A small dust door in a data socket has to close by itself each time the plug is drawn out. This spring does it. Datum: the door's pivot axis; mm.

- Fixed end: a boss of 1.85 diameter round the axis, with a slot 0.3 wide across its front half, down to 0.3 from the axis.
- Moving end: a peg of 1.05 on the door, centred 5.01 below and 0.34 behind the axis when shut.
- Room beside the door: 1.28 along the axis, radius 1.3 about it.
- Travel: 90°, the door's foot swinging to the rear.
- Torque: at least 0.3 N·mm shut; under 1 N at the door's foot, 8.3 from the axis, when open.
- Life: 2,000 openings, indoors, without rust.
- It is hooked on by hand or by machine, 500,000 times a year.

The room of 1.28 along the boss sets the wire: at 0.2, five nearly closed turns fit. Stainless spring steel 301 needs no plating and is formed complete on a wire coiler.

The mean radius is 1.15. That leaves 0.12 round the boss, and still about 0.07 when the open door has tightened the coil.

Fitted 55° past its free angle, it gives 190,000 x 0.2⁴ x 0.96 / (64 x 2.3 x 4.95) = 0.40 N·mm. At 145° it gives 1.05 N·mm, which is 0.13 N at the door's foot. The wire's stress is then 32 x 1.05 / (π x 0.2³), about 1,340 MPa, high but usual for such fine wire.

One end turns inward into the boss's slot, so it needs no other anchor. The other runs down a straight leg of 5 into an open loop of radius 0.7, which hooks over the peg from the side.

CAD program (FreeCAD, mm):

```python
"""Torsion spring. A right-handed coil, which winds tighter as the door opens.

Drawn about z, the door's pivot axis, with z = 0 at the jack's middle; x points to the rear and y up.
It is drawn as fitted, with the door shut. The coiler makes it slack: the leg 55 degrees further forward,
and 4.80 turns at a mean radius of 1.19.
"""

from math import asin, cos, degrees, radians, sin, sqrt

import FreeCAD as App
import Part
from FreeCAD import Vector

WIRE, COIL_R, COIL_PITCH, COIL_X, TURNS = 0.2, 1.15, 0.205, -5.88, 5
LEG_L, LEG_LEAN, LOOP_R, LOOP_ANGLE, LOOP_END = 5, 9, 0.7, 190, 1.1
CROSS_R = 0.35
CROSS_TIP = -0.35
CROSS_ANGLE = 90 + degrees(asin(CROSS_R / (COIL_R - CROSS_R)))
CROSS_END = sqrt((COIL_R - CROSS_R) ** 2 - CROSS_R**2)
COIL_ANGLE = TURNS * 360 + 90 + LEG_LEAN - CROSS_ANGLE
LEG_X = COIL_X + COIL_PITCH * COIL_ANGLE / 360


def leg_point(along, inward=0):
    """(x, y) from the pivot of a point so far along the spring's leg, and so far behind it."""
    c, s = cos(radians(LEG_LEAN)), sin(radians(LEG_LEAN))
    return (inward - COIL_R) * c + along * s, (inward - COIL_R) * s - along * c


def cross_point(angle):
    """Point on the bend from the cross piece into the coil, after a turn of so many degrees."""
    a = radians(angle)
    return -CROSS_END - CROSS_R * sin(a), CROSS_R * (cos(a) - 1)


def loop_point(angle, beyond=0):
    """Point on the leg's loop after a turn of so many degrees, and so far beyond it along the tangent."""
    a = radians(angle)
    return leg_point(
        LEG_L + LOOP_R * sin(a) + beyond * cos(a),
        LOOP_R * (1 - cos(a)) + beyond * sin(a),
    )


cross_tip = Vector(CROSS_TIP, 0, COIL_X)
cross_end = Vector(-CROSS_END, 0, COIL_X)
cross = [
    Part.LineSegment(cross_tip, cross_end).toShape(),
    Part.Arc(
        cross_end,
        Vector(*cross_point(CROSS_ANGLE / 2), COIL_X),
        Vector(*cross_point(CROSS_ANGLE), COIL_X),
    ).toShape(),
]

coil = Part.makeHelix(COIL_PITCH, LEG_X - COIL_X, COIL_R)
coil.Placement = App.Placement(
    Vector(0, 0, COIL_X), App.Rotation(Vector(0, 0, 1), 90 + CROSS_ANGLE)
)

leg_start = Vector(*leg_point(0), LEG_X)
loop_start = Vector(*leg_point(LEG_L), LEG_X)
loop_end = Vector(*loop_point(LOOP_ANGLE), LEG_X)
leg = [
    Part.LineSegment(leg_start, loop_start).toShape(),
    Part.Arc(loop_start, Vector(*loop_point(LOOP_ANGLE / 2), LEG_X), loop_end).toShape(),
    Part.LineSegment(loop_end, Vector(*loop_point(LOOP_ANGLE, LOOP_END), LEG_X)).toShape(),
]
path = Part.Wire([*cross, *coil.Edges, *leg])

profile = Part.Wire(Part.Circle(cross_tip, Vector(-1, 0, 0), WIRE / 2).toShape())
spring = path.makePipeShell([profile], True, False)

result = spring
Part.show(result)
```
